Six of these carry a pipe crawler on the inside of its tracks, 300 a year in all. Each turns on a fixed 5.9 mm stainless pin between two plates; with the inner plate's face as zero, the outer plate is at 55 mm and the track's middle at 30 mm, and the links' flat inner faces pass 11 mm below the pin's axis at 0.15 m/s. Each link has a drive tooth 20 mm wide and 3.5 mm high and a guide tooth 9.5 mm wide and 5 mm high in the middle, both tapered, and one roller may take the whole 31 N in dust and damp, without grease.

With 31 N on a 6 mm bore that bears over 45.5 mm, the pressure is 0.11 MPa. The bore slides at only 0.15 x 3 / 11 = 0.04 m/s. Acetal runs dry on stainless far above that, so I turn the roller from acetal bar and leave out ball bearings.

The drum is 22 mm across, to meet the links at 11 mm, and 48 mm wide to spread the load. Its groove is 21 mm wide and 5.5 mm deep. This gives the drive tooth 0.5 mm a side and the guide tooth 0.5 mm beyond its tip. The groove's edges are chamfered, so a link that has strayed is led back.

Hubs of 12 mm reach to 0.2 mm from each plate and keep the drum centred on the track without spacers. The inboard end of the bore is relieved to 7 mm. Under the groove, 2.5 mm of wall remains.

The part in FreeCAD (millimetres):

```python
"""Road roller. z runs along the pin toward the outer plate; z = 0 is the track's middle, 30 mm from the inner plate's face."""

import FreeCAD as App
import Part
from FreeCAD import Vector

SIDES = (-1, 1)
EDGE, LEAD_IN = 0.3, 0.5  # broken edge, lead-in chamfer
HULL_W = 173
PAD_H = 0.5  # seats of the side plates
TRACK_X = 120
TOOTH_W = 20
GUIDE_H = 5
ROLLER_D, ROLLER_W = 22, 48
ROLLER_GROOVE, GROOVE_DEEP = TOOTH_W + 1, GUIDE_H + 0.5
PLATE_X = HULL_W / 2 + PAD_H
INNER_T = 3
SPACER_L = 55
INNER_X = PLATE_X + INNER_T
OUTER_X = INNER_X + SPACER_L
ROLLER_BORE = 6
ROLLER_HUB_D = 12
ROLLER_RELIEF_D = 7
ROLLER_PLAY = 0.2


def stepped(*corners):
    """A turned outline in the XZ plane from corners (diameter, z[, chamfer])."""
    points = [Vector(c[0] / 2, 0, c[1]) for c in corners]
    out = []
    for k, corner in enumerate(corners):
        if len(corner) > 2:
            out += [points[k] + (points[k + s] - points[k]).normalize() * corner[2] for s in SIDES]
        else:
            out.append(points[k])
    return out


def section(outside, inside=()):
    """Half section between an outer and an inner outline, both rising in z."""
    points = [*outside, *reversed(inside)]
    return Part.Face(Part.makePolygon(points + [points[0]]))


def wheel_outside(d, width, groove, low, high):
    """A drum with the groove for the links' teeth, from the points low to the points high."""
    core, g = d - 2 * GROOVE_DEEP, groove / 2
    return stepped(*low, (d, -width / 2, LEAD_IN), (d, -g, LEAD_IN), (core, -g), (core, g), (d, g, LEAD_IN), (d, width / 2, LEAD_IN), *high)


ROLLER_ENDS = (INNER_X + ROLLER_PLAY - TRACK_X, OUTER_X - ROLLER_PLAY - TRACK_X)
ROLLER_RELIEF_Z = -ROLLER_W / 2 + 3
ROLLER_OUTSIDE = wheel_outside(ROLLER_D, ROLLER_W, ROLLER_GROOVE, [(ROLLER_RELIEF_D, ROLLER_ENDS[0]), (ROLLER_HUB_D, ROLLER_ENDS[0], EDGE), (ROLLER_HUB_D, -ROLLER_W / 2)],
                               [(ROLLER_HUB_D, ROLLER_W / 2), (ROLLER_HUB_D, ROLLER_ENDS[1], EDGE), (ROLLER_BORE, ROLLER_ENDS[1])])
ROLLER_INSIDE = stepped((ROLLER_RELIEF_D, ROLLER_RELIEF_Z), (ROLLER_BORE, ROLLER_RELIEF_Z + 0.3))

roller = section(ROLLER_OUTSIDE, ROLLER_INSIDE).revolve(Vector(0, 0, 0), Vector(0, 0, 1), 360)

result = roller
Part.show(result)
```
